Design the plate that carries one drone motor and its speed controller on an arm. Datum: the motor's axis, x outward along the arm.

The motor has a 38 mm pilot, 2 mm high, and four M5 threads 12.5 mm deep on a 55 mm circle, at 45 degrees to the arm. The controller housing is 110 x 60 mm, from x = -188 to -78; its M4 screws pass through at x = -164 and -115, y = ±23.5, into a block below. Further blocks have M4 threads at x = ±57, y = ±23.5. All their tops are level, and nothing may stick out below the plate there. A lamp flange stands at x = 61.

A lead bundle up to 18 mm thick comes up from the arm at x = -94 and mustn't chafe. The rotor pulls with 283 N, away from the blocks or towards them. Wet, with constant vibration. Yearly need: 800.

One flat plate, 248.8 x 60 x 5 mm, keeps motor and controller in line. It ends 0.2 mm short of the lamp flange.

Take the motor as hung between the screws at x = ±57. The bending moment is 283 / 2 x (57 - 19.4) = 5.3 N m. Beside the 38 mm pilot hole 22 mm of width remains, which gives 58 MPa, low for 7075 and for a part that vibrates all its life.

The motor screws come from below, countersunk 2.85 mm deep, so the underside stays flush on its blocks. An M5 x 16 screw then reaches 11 mm into the motor. The pilot hole has a small lead-in on the motor's side.

The leads pass a 22 mm hole with a push-in rubber grommet, 18 mm inside. A 50 x 28 mm window under the controller saves about 20 g. It is milled from 5 mm plate, countersunk side up, then turned over for the lead-in, and anodised.

The part in CadQuery (millimetres):

```python
"""Motor plate. Origin on the motor's axis, in the face that carries it."""

from math import sqrt
import cadquery as cq

CLEAR = {3: 3.4, 4: 4.5, 5: 5.5, 6: 6.6}  # ISO 273 medium
LEAD = 0.5  # lead-in chamfers
MOTOR_AT = 990
NOSE_TO = 1051
WIRE_AT = 896
WIRE_HOLE = 22
MOTOR_PLATE_W = 60
MOTOR_PLATE_T = 5
PLATE_SCREW_X = 57
PLATE_SCREW_Y = 23.5
ESC_FROM = 802
ESC_SCREWS = (826, 875)
PILOT_D = 38
MOTOR_PCD = 55
BOTH = (1, -1)


def rounded(x, length, width, radius):
    """A block as thick as the plate, centred on x, with rounded corners."""
    return (
        cq.Workplane("XY")
        .box(length, width, MOTOR_PLATE_T, centered=(True, True, False))
        .edges("|Z")
        .fillet(radius)
        .translate((x, 0, -MOTOR_PLATE_T))
    )


def square(pcd):
    return [(x * pcd / sqrt(8), y * pcd / sqrt(8)) for x in BOTH for y in BOTH]


PLATE_HOLES = [(x * PLATE_SCREW_X, y * PLATE_SCREW_Y) for x in BOTH for y in BOTH]
ESC_HOLES = [(x, y * PLATE_SCREW_Y) for x in ESC_SCREWS for y in BOTH]

plate = rounded(
    (ESC_FROM + NOSE_TO - 0.2) / 2 - MOTOR_AT, NOSE_TO - 0.2 - ESC_FROM, MOTOR_PLATE_W, 4
).cut(rounded((ESC_SCREWS[0] + ESC_SCREWS[1]) / 2 - MOTOR_AT, 50, 28, 7))

plate = (
    plate.faces(">Z")
    .workplane(origin=(0, 0, 0))
    .pushPoints([(0, 0)])
    .cskHole(PILOT_D, PILOT_D + 2 * LEAD, 90)
    .pushPoints([(WIRE_AT - MOTOR_AT, 0)])
    .hole(WIRE_HOLE)
    .pushPoints(PLATE_HOLES + [(x - MOTOR_AT, y) for x, y in ESC_HOLES])
    .hole(CLEAR[4])
)

plate = (
    plate.faces("<Z")
    .workplane(origin=(0, 0, 0))
    .pushPoints(square(MOTOR_PCD))
    .cskHole(CLEAR[5], 11.2, 90)  # ISO 10642 M5
)

result = plate
```
